First gear of a toy-size drive, fixed on a motor that runs at 10,500 rpm and stalls at about 2.5 N mm. All distances are from the motor's front face.

The shaft is 2 mm thick and ends at 9.5 mm. From 5.4 to 8.9 mm it has a rolled knurl of 12 ridges, 2.1 mm over the ridges and 1.9 in the grooves. The mating gear is an acetal crown gear of 24 teeth, module 0.5 and 20°, set at right angles. Its teeth lie between 8.3 and 9.6 mm; their tips stand 1.95 mm from the motor's axis and their roots 3.1 mm. The step must be 1:2.67. Another gear begins at 12.1 mm. The pinion must land at the right depth without a gauge and can't be glued. It is greased once. Quantity: 60,000 a year.

A step of 1:2.67 onto 24 teeth means nine teeth. So few would be undercut, so the profile is shifted by 0.5 module. The tips then reach 2.95 mm and the roots 1.8 mm, which leaves 0.15 mm to the crown gear at both.

It is moulded in PA6, a different plastic from the acetal that it runs on. The bore is 1.98 mm, 1 % under the shaft's mean size. That strains the 0.8 mm ring under the teeth only lightly, while the knurl's ridges bite in and carry the torque.

The bore is closed. It is 4.4 mm deep and stops on the shaft's end, so pressing home sets the position: the pinion covers 5.1 to 10.4 mm, past both ends of the crown's teeth. The closed end also takes the gate, which fills the ring evenly and without a weld line.

CAD program (FreeCAD, mm):

```python
"""Motor pinion. A light press, keyed by the shaft's knurl; the closed end stops on the shaft and takes the gate.

z = 0 is the open end, 5.1 mm in front of the motor's front face, and +z points away from the motor.
"""

import FreeCAD as App
import Part
from FreeCAD import Vector
from math import acos, cos, degrees, pi, radians, sin, tan

LEAD_IN = 0.3
MODULE = 0.5
PRESSURE = radians(20)
ROOT_FLARE = 0.1  # a tooth's foot is this much wider on each side, under its mate's tip
TEETH, SHIFT, TIP_R, ROOT_R = 9, 0.5, 2.95, 1.8
MOTOR_PINION_L, MOTOR_PINION_Z = 5.3, 5.1
PINION_GRIP = 0.02  # its bore is this much under the motor's shaft, which strains it by 1 %
ROTOR_SHAFT_D = 2
ROTOR_FRONT = 9.5
BASE_R = MODULE * TEETH / 2 * cos(PRESSURE)


def polar(r, angle):
    return Vector(r * cos(radians(angle)), r * sin(radians(angle)), 0)


def bore(mouth, end, d_mouth, lead_in=LEAD_IN):
    """A bore along +z that one core pin forms: it has a lead-in at its mouth."""
    r, throat = d_mouth / 2, mouth + lead_in
    cone = Part.makeCone(r + lead_in, r, lead_in, Vector(0, 0, mouth))
    return cone.fuse(Part.makeCylinder(r, end - throat, Vector(0, 0, throat)))


def half_tooth(r):
    """Half the angle, in radians, that a tooth takes at radius r: an involute, radial under the base circle."""
    thickness = MODULE * (pi / 2 + 2 * SHIFT * tan(PRESSURE))
    angle = acos(min(BASE_R / r, 1))
    return thickness / (MODULE * TEETH) + tan(PRESSURE) - PRESSURE - tan(angle) + angle


def spur():
    """An involute spur gear's outline, with a gap on +x."""
    foot = ROOT_R + ROOT_FLARE
    start = max(foot, BASE_R)
    radii = [ROOT_R, foot, *[start + (TIP_R - start) * (k / 4) ** 2 for k in range(5)]]
    halves = [degrees(half_tooth(r)) for r in radii]
    halves[0] += degrees(ROOT_FLARE / ROOT_R)
    step = 360 / TEETH
    edges = []
    for k in range(TEETH):
        middle = step * (k + 0.5)
        rising, falling = ([polar(r, middle + s * half) for r, half in zip(radii, halves)] for s in (-1, 1))
        for flank in (rising, falling):
            edges += Part.makePolygon(flank[:-4]).Edges
            edges.append(Part.Arc(*flank[-5:-2]).toShape())
            edges.append(Part.Arc(*flank[-3:]).toShape())
        edges.append(Part.makeLine(rising[-1], falling[-1]))
        edges.append(Part.makeLine(falling[0], polar(ROOT_R, middle + step - halves[0])))
    return Part.Face(Part.Wire(Part.sortEdges(edges)[0]))


pinion = spur().extrude(Vector(0, 0, MOTOR_PINION_L))
pinion = pinion.cut(bore(0, ROTOR_FRONT - MOTOR_PINION_Z, ROTOR_SHAFT_D - PINION_GRIP))

result = pinion
Part.show(result)
```
